Two copper windings lie one over the other on a transformer in a truck's motor control. Something has to insulate them from each other.

Heights are from the foot of the windings:
- Inner winding: 52.6 x 40.6 mm outside, corners of 8.5 mm radius, from 0 to 44 mm
- The outer winding is wound tightly over this part, over the same height.
- The outer winding starts at a bare copper flag, 27 mm wide and 3 mm thick, under its first turn. The flag lies flat on this part from 4.5 mm up, begins to bend outward at 46 mm and leaves over the top of the outer winding.
- Iron lies 4 mm below the foot and 50 mm above it.
- Radial room: 1 mm
- Peaks of 420 V between the windings, 300 times a second
- At least 6 mm of surface path between the windings round each end
- Copper up to 130 °C; the finished coil is dipped in varnish.
- 1,500 a year

The layer must be thin, bear the pull of the outer winding and last at 130 °C. Aramid paper does this and soaks up varnish, which bonds the coil together. It is wound straight onto the inner winding, so it takes that winding's shape, needs no tool and leaves no open seam.

I wind it to a total of 0.5 mm, half of the radial room. Several turns of paper mean that a pinhole in one is covered by the next.

Voltage creeps round the ends rather than through the paper, so the barrier is taller than the copper. It is 53 mm high and stands 3.5 mm beyond the windings at the foot and 5.5 mm at the top. At the foot, the path is down, over and up: 3.5 + 0.5 + 3.5 = 7.5 mm. That leaves 0.5 mm to the iron, so it can't grow further there.

The top stands higher because of the flag. The bare copper stays close to the paper up to its top edge, so only the way over and down counts. With 3.5 mm here too, that would be 0.5 + 3.5 = 4 mm, 2 mm short of the 6 mm needed. With 5.5 mm, the path is 0.5 + 5.5 = 6 mm even if the flag touches the edge, and 0.5 mm is left to the iron above.

The part in OpenSCAD (millimetres):

```openscad
// Coil barrier. z = 0 is its lower end, 3.5 mm below the foot of the windings.

$fn = 96;

CORE = 108;
STACK = 24;
TONGUE = CORE / 3;
FORMER_PLAY = 0.3;
FORMER_R = 0.5;
FORMER_T = 1.5;
SECONDARY_T = 6.5;
BARRIER_WRAP_T = 0.5;
ON_SECONDARY = FORMER_T + SECONDARY_T;
ON_BARRIER = ON_SECONDARY + BARRIER_WRAP_T;
COIL_H = 44;
BARRIER_OVER = 3.5;  // beyond the foot of the windings
BARRIER_OVER_TOP = 5.5;  // beyond their top, where the bare flag passes the edge
COPPER_T = 3;
inner = ON_SECONDARY;
outer = ON_BARRIER;
height = COIL_H + BARRIER_OVER + BARRIER_OVER_TOP;
flags = 0;

lift = flags * COPPER_T;

module rounded_rectangle(size, r) {
    offset(r = r)
        square([size.x - 2 * r, size.y - 2 * r], center = true);
}

module outline(build) {
    rounded_rectangle(
        [TONGUE + 2 * (FORMER_PLAY + build), STACK + lift + 2 * (FORMER_PLAY + build)],
        FORMER_R + build
    );
}

linear_extrude(height = height)
    translate([0, -lift / 2])
        difference() {
            outline(outer);
            outline(inner);
        }
```
